Where a 3.0 mm fibre cable leaves its plug, it must not kink when pulled sideways with 30 N; its smallest bend radius is 30 mm. The part that protects it mounts on the plug's rear, and all distances run back from the flange there. First comes a conical foot, narrowing from 5.5 to 4.9 mm in 0.6 mm. A brass ring, 5.6 mm in diameter, follows from 1.1 to 5.9 mm, then tapers to 3.6 mm and ends at 11.3 mm. A sliding collar surrounds the part with a 7.0 mm hole at 6.2 to 7.1 mm. Beside it runs a release rod, parallel to the cable and 5.06 mm off its axis, 2.1 mm thick with a 3.1 mm bead at 18.5 to 19.5 mm. It is pushed on by hand over the cable. Production is 400,000 a year.

A soft moulding can hold itself on by stretch, so I choose TPE and no fastener. The bore over the brass ring is 5.2 to 5.3 mm and stretches onto 5.6 mm. Ahead of the ring it narrows to 4.9 mm, a bead that drops in ahead of the ring's front edge and keeps the boot from creeping off. The mouth lies on the conical foot.

Outside it is moulded to 6.7 mm at most, which clears both the collar's hole and the rod's bead. From 18.3 mm it tapers to 4 mm at its end, 35.8 mm behind the flange, so stiffness falls off along the cable.

Seven pairs of slots, 1 mm wide at a 2.9 mm pitch, make the rear part bend more easily. Successive pairs are turned by 90°, so that it gives both sideways and up and down. Blades in the two mould halves form them and shut on the core pin, from which the bead strips.

Alone, the boot does not keep the cable from kinking at 30 N. A sideways pull turns the cable by 90°, which takes 47 mm of arc at a 30 mm radius, but only 24.5 mm of boot stands behind the ring; at least 43° is left to the bare cable, which 30 N bends far tighter. So I ask the panel's designer for a rigid guide to take this pull: fixed beside the port, behind boot and release rod, and rounded to at least 30 mm through 90° towards every side to which the cable can be pulled. Its throat, 4 mm wide and in line with the plug, begins 60 mm behind the flange, which leaves room to draw plug and rod back out of the port. The guide closes round the cable in two halves, as the plug does not pass the throat. Rounded on all sides it is 4 + 2 × 30 = 64 mm wide, and the panel must have that room. The boot then gets only a straight pull; on a panel without the guide, the 30 N is not met.

The model, in CadQuery, has only the boot, as the guide is the panel's:

```python
"""Boot. x runs back along the cable's axis from the plug's front, so the flange from which the brief measures lies at x = 25.7."""

import cadquery as cq

FLANGE_END = 25.7
POST_D = 4.9
POST_END = 32.3
FOOT_D, FOOT_END = 5.5, 26.3  # the cone by which the post widens into the flange
RING_X = 26.8
RING_END = 37
CABLE_D = 3
BOOT_D, BOOT_END = 6.7, 61.5
BOOT_TAPER = [(44, BOOT_D / 2), (50, 2.95), (55.5, 2.2), (BOOT_END, 2)]  # (x, radius)
BOOT_SEAT_D = 6.5  # swells to the boot's full size over the crimp ring
BOOT_BORE = [(FLANGE_END, FOOT_D), (FOOT_END, POST_D), (RING_X - 0.2, 5.3), (POST_END, 5.2), (RING_END, 3.9), (55.5, 3.15), (BOOT_END, CABLE_D)]
SLOT_X, SLOT_PITCH, SLOT_W, SLOTS = 42, 2.9, 1, 7
DOT_X, DOT_D, DOT_ANGLE = 38.8, 0.9, 35
COLLAR_END = 32.8


def boot_room():
    points = [(FLANGE_END, 0), *[(x, d / 2) for x, d in BOOT_BORE], (BOOT_END, 0)]
    return cq.Workplane("XY").polyline(points).close().revolve(360, (0, 0, 0), (1, 0, 0))


start = BOOT_TAPER[0][0]
outline = cq.Workplane("XY").spline(BOOT_TAPER, tangents=[(1, 0), (1, -0.02)])
flank = outline.val()
boot = (
    outline
    .lineTo(BOOT_END, 0)
    .lineTo(FLANGE_END, 0)
    .lineTo(FLANGE_END, BOOT_SEAT_D / 2)
    .lineTo(POST_END, BOOT_SEAT_D / 2)
    .lineTo(COLLAR_END, BOOT_D / 2)
    .close()
    .revolve(360, (0, 0, 0), (1, 0, 0))
)

for k in range(SLOTS):  # pairs of slots, in turn at the sides and above and below
    x = SLOT_X + k * SLOT_PITCH
    web = 0.9 * flank.positionAt(max(0, (x - start) / (BOOT_END - start))).y
    slots = (
        cq.Workplane("XZ" if k % 2 else "XY", origin=(x, 0, 0))
        .rarray(1, web + BOOT_D, 1, 2)
        .slot2D(BOOT_D, SLOT_W, 90)
        .extrude(BOOT_D, both=True)
    )
    boot = boot.cut(slots)

dot = cq.Workplane(  # shallow dot
    obj=cq.Solid.makeCone(DOT_D / 2 - 0.2, DOT_D / 2 + 0.2, 0.25, cq.Vector(DOT_X, 0, BOOT_D / 2 - 0.25 / 2))
).rotate((0, 0, 0), (1, 0, 0), DOT_ANGLE)

result = boot.cut(dot).cut(boot_room())
```
